A robot's cables and hoses rise through the middle of its upright axis and twist there by 170° each way, for years. They must not rub on iron edges.

- From the top, the passage is a 100 mm bore through the frame's floor, 42 mm long, and then the gearbox's hollow, 110 mm wide.
- The gearbox ends 200 mm below the floor's upper face.
- Frame and gearbox output turn together, so the liner may turn with them.
- Inside go a 27 mm harness and a 21 mm hose bundle; keep at least 85 mm clear.
- It is put in from above, where there's no room for screws, and must not drop or lift out.

Acetal is smooth against cable jackets and springy enough to hold itself, so the liner needs no screws. A 108 mm collar rests on the frame's floor. A barb 100.8 mm across snaps out just below the bore, so the tube can lift by 0.3 mm but can't come out. Going in, it is squeezed by 0.4 mm on a 50 mm radius, a strain of 0.8%, which acetal takes.

Below the barb the tube is 99 mm outside, 5.5 mm clear of the gearbox all round. It ends 196 mm down, 4 mm short of the gearbox's end, whose edge stands 10 mm back from the tube's bore. The bore is 90 mm, which leaves a 4.5 mm wall, and both its mouths are bevelled for the cables.

It is turned from tube stock and bored half from each end.

CAD program (build123d, mm):

```python
"""Guard tube."""

import math
from build123d import *

FITS = ("bore", "pilot")
LEAD_IN = 1
GUARD_TUBE = [(48, 4), (54, 4), (54, 0), (50.04, 0), (50.04, -42.3), (50.4, -42.3), (50.4, -45), (49.5, -50), (49.5, -196), (47, -196), (45, -194),
              (45, 1)]  # its barb snaps out under the frame's floor


def outline(points, plane=Plane.XY):
    """A face through corners, each rounded by its third number."""
    ends = []
    for before, corner, after in zip(points[-1:] + points[:-1], points, points[1:] + points[:1]):
        at = Vector(*corner[:2])
        if len(corner) == 2:
            ends.append((at,))
            continue
        back, on = (Vector(*before[:2]) - at).normalized(), (Vector(*after[:2]) - at).normalized()
        half = math.radians(back.get_angle(on)) / 2
        leg, bulge = corner[2] / math.tan(half), corner[2] / math.sin(half) - corner[2]
        ends.append((at + back * leg, at + (back + on).normalized() * bulge, at + on * leg))
    return joined(ends, plane)


def joined(ends, plane):
    """A face through points and three-point arcs, with straights between them."""
    edges = []
    for this, following in zip(ends, ends[1:] + ends[:1]):
        if len(this) == 3:
            edges.append(Edge.make_three_point_arc(*this))
        edges.append(Edge.make_line(this[-1], following[0]))
    return plane * Face(Wire(edges))


def turned(profile, place=Pos()):
    return place * Solid.revolve(outline(profile, Plane.XZ), 360, Axis.Z)


def seat_cut(seat):
    r = seat.d / 2
    mouth = [(r, seat.depth - LEAD_IN), (r + LEAD_IN, seat.depth)] if seat.kind in FITS else [(r, seat.depth)]
    return turned([(0, 0), (r, 0), *mouth, (0, seat.depth)], seat.place)


def hole_cut(hole):
    r = hole.d / 2
    point = 0 if hole.d > 25 else r / math.tan(math.radians(59))
    steps = [(0, -hole.depth - point), (r, -hole.depth)]
    steps += [(r, -hole.thread[2]), (hole.thread[0] / 2, -hole.thread[2]), (hole.thread[0] / 2, 0)] if hole.thread else [(r, 0)]
    steps += [(hole.spot[0] / 2, 0), (hole.spot[0] / 2, hole.spot[1]), (0, hole.spot[1])] if hole.spot else [(0, 0)]
    return turned(steps, hole.place)


blank = turned(GUARD_TUBE)
seats = ()
holes = ()

with BuildPart() as piece:
    add(blank)
    for cuts in ([seat_cut(seat) for seat in seats], [hole_cut(hole) for hole in holes]):
        if cuts:
            add(cuts, mode=Mode.SUBTRACT)

result = piece.part
```
